A foam elevon on a model aircraft is moved by a pushrod, and this piece passes the rod's force into the foam. Datum: the hinge line, with x aft, y along it from the rod's plane, z up, in mm.

- Elevon: a foam pad with a flat underside at z -5.7, x 2.3 to 20, 14 wide. The foam may be entered 9 deep ahead of x 10; a carbon tube lies behind that.
- Pushrod: arrives from ahead. It ends in a ball link whose ball is 4.8 wide, with a socket 7.5 across, on an M2 screw along y.
- The ball's centre must be at x 0, z -13, so that the lever is equal up and down.
- Rod force: 4.4 N either way at full throw, 17 N if the servo stalls.
- Swings ±25°.
- 20,000 a year, for left and right wings.

The ball has to sit ahead of the pad that carries it, so the horn reaches forward. Its base is 23.7 x 12.5 mm and 1.8 thick, and spreads the force over nearly the pad's full length. Two 1.8 mm pegs, 8 mm long, enter the foam at x 6.3, ahead of the carbon tube. They take the push and pull in shear, so the glue doesn't have to do it alone.

Two cheeks, 2 mm thick at the screw, hold the ball between them. The screw is then supported at both ends, and the rod can't twist the horn as it would a single cheek. They stand 4.84 mm apart, just enough for the ball. A 0.5 mm fillet eases their roots.

I mould it in nylon, which is tough enough for a servo stall. Base and cheeks are drafted to draw straight off, and a side pin forms the 2.2 mm screw hole. It is symmetrical about the rod's plane and fits either wing.

The model, in CadQuery:

```python
"""Control horn."""

import math
import cadquery as cq

LEAST_DRAFT = 1
PEDESTAL = [(2.5, 1.8, 22, 13), (-5.7, 2.3, 20, 7)]  # the foam pad that carries the horn: height, front, rear, half width
HORN_AFT, HORN_BASE, HORN_T, HORN_CHEEK, HORN_NOSE = -4.2, (23.7, 12.5), 1.8, 2, 3.5
HORN_PEG_AFT, HORN_PEG_PITCH, HORN_PEG_D, HORN_PEG_H = 6.3, 5.5, 1.8, 8
BALL_AFT, BALL_DROP = 0, 13  # square under the hinge line, so that the lever is the same up and down
BALL_W = 4.8
HORN_Z = PEDESTAL[-1][0]
HORN_WIDE = BALL_W + 2 * HORN_CHEEK  # over both cheeks at the ball


def tan(angle):
    return math.tan(math.radians(angle))


HORN_DROP = BALL_DROP + HORN_Z  # of the ball under the pedestal


def horn_body():
    """x aft of the hinge, y along it; z = 0 is the pad's underside, 5.7 below the hinge line, and the base lies under it."""
    lean = 0.6
    base = cq.Sketch().rect(*HORN_BASE).vertices().fillet(2)
    underside = cq.Plane((HORN_AFT + HORN_BASE[0] / 2, 0, 0), (1, 0, 0), (0, 0, -1))
    horn = cq.Workplane(underside).placeSketch(base).extrude(HORN_T, taper=3)
    for way in (1, -1):
        y = way * (BALL_W + HORN_CHEEK + 0.04) / 2
        peg = (
            cq.Workplane("XY", origin=(HORN_PEG_AFT, way * HORN_PEG_PITCH / 2, -0.5))
            .circle((HORN_PEG_D + 0.05) / 2)
            .extrude(HORN_PEG_H + 0.5, taper=LEAST_DRAFT)
        )
        horn = horn.union(horn_cheek(y, lean)).union(peg)
    roots = horn.edges().filter(
        lambda edge: abs(edge.Center().z + HORN_T) < 0.01
        and 1 < abs(edge.Center().y) < HORN_WIDE / 2 + 1
        and edge.Length() > 8
    )
    return roots.fillet(0.5)


def horn_cheek(y, lean):
    front, rear = HORN_AFT + 0.3, HORN_AFT + HORN_BASE[0] - 0.7
    profile = (
        cq.Sketch()
        .polygon([
            (front, -1),
            (BALL_AFT - HORN_NOSE, -HORN_DROP - HORN_NOSE),
            (BALL_AFT + HORN_NOSE - 1, -HORN_DROP - HORN_NOSE),
            (rear, -1),
            (front, -1),
        ])
        .vertices("<Y")
        .fillet(HORN_NOSE - 0.1)
    )
    root = HORN_CHEEK / 2 + HORN_DROP * tan(lean)
    tip = root - 20 * tan(lean)
    slab = (
        cq.Workplane("YZ", origin=(-5, 0, 0))
        .polyline([(y - root, 0), (y + root, 0), (y + tip, -20), (y - tip, -20)])
        .close()
        .extrude(30)
    )
    return cq.Workplane("XZ").placeSketch(profile).extrude(HORN_WIDE, both=True).intersect(slab)


def horn_hole(reach=HORN_WIDE):
    return cq.Workplane("XZ").center(BALL_AFT, -HORN_DROP).circle(2.2 / 2).extrude(reach, both=True)


result = horn_body().cut(horn_hole())  # M2 screw of the ball link
```
